A scrap drawer slides in a steel box under a hopper. We need a strip for each side wall that sheds grit into the drawer and stops it tipping when pulled out.

Measure inward from the side wall, upward from the drawer's rim, and lengthwise from the box's mouth.

- **Drawer:** its 1.5 mm side stands 6 mm from the wall. Its inner end wall is equally high and starts 10 mm from the box wall. When the drawer is shut, that end stands at 1,238 mm.
- **Pulled out:** that end is still 238 mm inside. The drawer weighs up to 20 kg, its middle 381 mm outside, so the end lifts with 196 × 381/238 = 314 N, half on each strip.
- **Removal:** the drawer must rise 4 mm to pass a stop.
- **Grit:** it falls between 270 and 1,250 mm, where a smoke guard closes the box.
- **Room:** stay within 30 mm of the wall, to leave the smoke's way open.

Two drawers a machine make 800 strips a year.

One folded strip does both jobs. It is 2 mm DC01, laser cut, with a 20 mm upright leg to weld to the box wall and a lip that slopes inward at 45°.

The lip's lower edge lies 16 mm from the wall, 8.5 mm inside the drawer's side, so grit drops into the drawer and not beside it. Its edge hangs 4.5 mm above the rim. That lets the drawer rise the 4 mm it needs at its stop, but catches the end wall soon after.

The strip is 1,040 mm long, from 200 to 1,240 mm. The extra length toward the mouth holds the pulled-out drawer's end by 38 mm.

Each lip takes 157 N at its edge. If 40 mm of the fold share it, the stress is 157 × 16/(40 × 2²/6) = 94 N/mm², below the 140 N/mm² I count on for DC01.

Both ends are alike, so one part serves left and right walls.

CAD program (FreeCAD, mm):

```python
"""Drawer keeper. It sheds grit into the drawer, and holds the drawer's end down when that is pulled out.

x runs along the strip from its middle, 720 mm from the box's mouth; y runs inward from the box wall;
z runs up from the lip's lower edge, 4.5 mm above the drawer's rim.
"""

import math
import FreeCAD as App
import Part
from FreeCAD import Vector

SHEET = 2
BEND_R = 2
KEEPER_L = 1040
KEEPER_H = 36
KEEPER_LIP = 16

START = -KEEPER_L / 2
OUTSIDE_R = BEND_R + SHEET
BEND_Z = KEEPER_LIP + OUTSIDE_R * math.tan(math.radians(22.5))  # the bend's centre is level with its upper end


def on_bend(radius, angle):
    """A point on the bend, its angle taken from +y towards +z."""
    a = math.radians(angle)
    return Vector(START, OUTSIDE_R + radius * math.cos(a), BEND_Z + radius * math.sin(a))


outer = [on_bend(OUTSIDE_R, a) for a in (180, 202.5, 225)]
inner = [on_bend(BEND_R, a) for a in (225, 202.5, 180)]
step = SHEET * math.sqrt(0.5)

top_outer = Vector(START, 0, KEEPER_H)
top_inner = Vector(START, SHEET, KEEPER_H)
lip_outer = Vector(START, KEEPER_LIP, 0)
lip_inner = Vector(START, KEEPER_LIP + step, step)

profile = Part.Wire([
    Part.LineSegment(top_outer, outer[0]).toShape(),
    Part.Arc(*outer).toShape(),
    Part.LineSegment(outer[2], lip_outer).toShape(),
    Part.LineSegment(lip_outer, lip_inner).toShape(),
    Part.LineSegment(lip_inner, inner[0]).toShape(),
    Part.Arc(*inner).toShape(),
    Part.LineSegment(inner[2], top_inner).toShape(),
    Part.LineSegment(top_inner, top_outer).toShape(),
])
keeper = Part.Face(profile).extrude(Vector(KEEPER_L, 0, 0))

result = keeper
Part.show(result)
```
